At the back of the drone's tail boom, one piece has to close the boom tube and carry both halves of the V tail. The aluminium tube is 100 mm across with a 2 mm wall, and its axis and end face are your datum.

Behind your part sit two sockets of 30 mm square aluminium tube. They run outward from 5 to 70 mm from the axis, each rising 12°. Two upright servo plates, 56 mm tall, meet it 52 mm out along the sockets. Each tail half can load its socket with 360 N m about the boom's axis. The boom's thin outer shell, 158.5 mm inside diameter here, needs support all round. Two 6 mm leads leave the tube side by side, 30 mm below the axis, and must not chafe. Quantity: 24 a year.

The tail's moments act in the plane of the tube's end, so a flat disc carries them in its stiffest direction. It is laser-cut from 4 mm 6061-T6, which can be welded to the tube, sockets and servo plates.

The diameter is about 158.3 mm, which leaves a 0.1 mm glue line under the shell. The disc also backs the full length of both sockets, whose far corners lie 72 mm from the axis.

Between the sockets the disc alone carries 360 N m. With the lead hole taken out, its section has a second moment of about 1.21 million mm⁴, so the stress at the lower edge is 360,000 x 85 / 1,210,000 = 25 MPa. That is low enough for metal softened by welding.

The only opening is a 25 mm hole, 30 mm below the axis. It takes a rubber grommet around both leads and lies wholly inside the tube's bore, clear of the weld.

CAD program (build123d, mm):

```python
"""Tail bulkhead. The origin lies on the tube's axis, halfway through the disc: y points up, and the tube's end face is at z = 2.
BOOM_END and the y in BOOM_ROWS are places along the boom, counted aft."""

import math
from build123d import *

PITCH = {3: 0.5, 4: 0.7, 5: 0.8, 6: 1, 8: 1.25, 10: 1.5, 12: 1}  # M12 is the fine thread of sensors and plugs
LEAD_IN = 0.5  # chamfer on turned ends and mouths
BOND = 0.1  # glue line under the skins
BOOM_END = 3330
BOOM_ROWS = [(125, 1460), (125, 1640), (119, 1980), (106, 2400), (90, 2900), (80, 3350), (76, 3620), (58, 3790), (12, 3790)]  # radius, y
BOOM_SKIN = 1.5
BULKHEAD_T = 4


def rod(origin, way, d, length):
    return Solid.make_cylinder(d / 2, length, Plane(origin=origin, z_dir=way))


def lead_in(mouth, way, d):
    return Solid.make_cone(d / 2 + 2 * LEAD_IN, d / 2 - LEAD_IN, 3 * LEAD_IN, Plane(origin=Vector(mouth) - Vector(way) * LEAD_IN, z_dir=way))


def solve(function, low, high):
    """Where the function changes its sign between low and high."""
    rising = function(high) > 0
    for _ in range(32):
        middle = (low + high) / 2
        low, high = (low, middle) if (function(middle) > 0) == rising else (middle, high)
    return low


def blend(rows, u):
    """The row at u, from 0 to 1, of the fair curve that starts and ends on the outer rows and is led by the others."""
    rows = [[2 * a - b for a, b in zip(rows[0], rows[1])], *rows, [2 * a - b for a, b in zip(rows[-1], rows[-2])]]
    k = min(max(int(u * (len(rows) - 3)), 0), len(rows) - 4)
    t = u * (len(rows) - 3) - k
    shares = ((1 - t) ** 3, 3 * t ** 3 - 6 * t * t + 4, -3 * t ** 3 + 3 * t * t + 3 * t + 1, t ** 3)
    return [sum(s * v for s, v in zip(shares, column)) / 6 for column in zip(*rows[k:k + 4])]


def meridian(rows, u, wall=0.0, e=1e-4):
    """Radius and height of a round body at u, or of the room inside its wall."""
    (r, z), (r0, z0), (r1, z1) = blend(rows, u), blend(rows, u - e), blend(rows, u + e)
    inside = math.copysign(wall, rows[-1][1] - rows[0][1]) / math.hypot(r1 - r0, z1 - z0)
    return r - (z1 - z0) * inside, z + (r1 - r0) * inside


def drill(holes):
    """Takes the holes out of the part that is being built."""
    for hole in holes:
        at, along = Vector(hole.at), Vector(hole.along).normalized()
        add(rod(at - along * 2, along, hole.d, hole.depth + 2), mode=Mode.SUBTRACT)
        if hole.kind.startswith("ream"):
            add(lead_in(at, along, hole.d), mode=Mode.SUBTRACT)
        if hole.kind == "tap":
            add(rod(at, along, round(hole.d - PITCH[hole.d], 1), hole.depth + 3 * PITCH[hole.d]), mode=Mode.SUBTRACT)


def disc(x, y, d):
    return Face(Wire.make_circle(d / 2, Plane((x, y, 0))))


def pierced(outline, *openings):
    with BuildSketch() as sketch:
        add(outline)
        for opening in openings:
            add(opening, mode=Mode.SUBTRACT)
    return sketch.sketch


TAIL_LEAD_Z, TAIL_WAY_D = -30, 25


def boom_radius(y, wall=0.0):
    return meridian(BOOM_ROWS, solve(lambda u: meridian(BOOM_ROWS, u, wall)[1] - y, 0, 0.9), wall)[0]


sketch = pierced(disc(0, 0, 2 * round(boom_radius(BOOM_END + BULKHEAD_T, BOOM_SKIN + BOND), 2)), disc(0, TAIL_LEAD_Z, TAIL_WAY_D))
thickness = BULKHEAD_T
holes = ()

with BuildPart() as part:
    extrude(sketch, amount=thickness / 2, both=True)
    drill(holes)

result = part.part
```
